- First gear on the motor of a small drive wheel. It runs at up to 6,000 rpm, in both directions, for about 730 hours.
- Shaft: 2 mm steel with a flat 0.3 mm deep.
- Mating gear: acetal, 38 teeth of module 0.5, 20° pressure angle, profile shift −0.3, face 2.4 mm wide. Its axis is 13 mm from the shaft.
- Along the shaft there is 3.6 mm of room, between the floor of the gear case and a post on its lid. The mating teeth start 0.3 mm above that floor.
- Peak torque is 9.3 mN m.
- The case is closed and greased.
- Two per robot, 300,000 a year.

A 13 mm centre distance with 38 teeth of module 0.5 leaves 14 teeth for this gear. A standard 14-tooth gear would be undercut at the root. A profile shift of +0.3 avoids that and balances the mating gear's −0.3, so the centre distance stays at 13 mm.

The peak tooth force is only 9.3 / 3.5 = 2.7 N, which plastic carries easily. I choose PA6 because it runs better against acetal than acetal does against itself. Injection moulding makes the teeth and bore together.

The face is 3 mm wide, 0.6 mm more than the mating gear, so the teeth meet fully wherever its inner end lies within 0.3 mm of the case's floor. It leaves play within the 3.6 mm of room.

The bore is 1.96 mm with a matching flat. It presses onto the shaft, and the flat carries the torque.

The model, in FreeCAD:

```python
"""Wheel pinion."""

import math
import FreeCAD as App
import Part
from FreeCAD import Vector

WHEEL_STAGES = [(14, 38, 0.5), (14, 38, 0.5), (14, 38, 0.5), (10, 27, 0.75)]  # pinion, wheel, module
SHIFT = 0.3
BACKLASH = 0.12
WHEEL_MOTOR = (24.4, 30.8, 2, 3, 17)  # 370 size: can, length, shaft, thread, hole spacing
SHAFT_FLAT = 0.3


def teeth(count, module, shift):
    """Involute teeth of 20 degrees, one of them on the x axis."""
    pressure, pitch = math.radians(20), module * count / 2
    base, root, tip = pitch * math.cos(pressure), pitch - module * (1.25 - shift), pitch + module * (0.95 + shift)

    def involute(a):
        return math.tan(a) - a

    def half(r):
        thickness = (math.pi / 2 + 2 * shift * math.tan(pressure) - BACKLASH / 2 / module) / count
        return thickness + involute(pressure) - involute(math.acos(min(base / r, 1)))

    def at(r, side, k):
        angle = k * math.tau / count + side * half(r)
        return Vector(r * math.cos(angle), r * math.sin(angle), 0)

    start, edges = max(base, root), []
    middle = 0.6 * start + 0.4 * tip
    for k in range(count):
        if start > root:
            edges.append(Part.LineSegment(at(root, -1, k), at(start, -1, k)).toShape())
        edges.append(Part.Arc(at(start, -1, k), at(middle, -1, k), at(tip, -1, k)).toShape())
        edges.append(Part.LineSegment(at(tip, -1, k), at(tip, 1, k)).toShape())
        edges.append(Part.Arc(at(tip, 1, k), at(middle, 1, k), at(start, 1, k)).toShape())
        if start > root:
            edges.append(Part.LineSegment(at(start, 1, k), at(root, 1, k)).toShape())
        edges.append(Part.LineSegment(at(root, 1, k), at(root, -1, (k + 1) % count)).toShape())
    return Part.Face(Part.Wire(edges))


def flatted(d):
    """The section of a motor's shaft, with its flat."""
    x = d / 2 - SHAFT_FLAT
    y = math.sqrt((d / 2) ** 2 - x ** 2)
    arc = Part.Arc(Vector(x, y, 0), Vector(-d / 2, 0, 0), Vector(x, -y, 0)).toShape()
    line = Part.LineSegment(Vector(x, -y, 0), Vector(x, y, 0)).toShape()
    return Part.Face(Part.Wire([arc, line]))


stage = WHEEL_STAGES[0]
face = 3
bore = WHEEL_MOTOR[2] - 0.04

gear = teeth(stage[0], stage[2], SHIFT).extrude(Vector(0, 0, face))
gear = gear.cut(flatted(bore).extrude(Vector(0, 0, face)))

result = gear
Part.show(result)
```
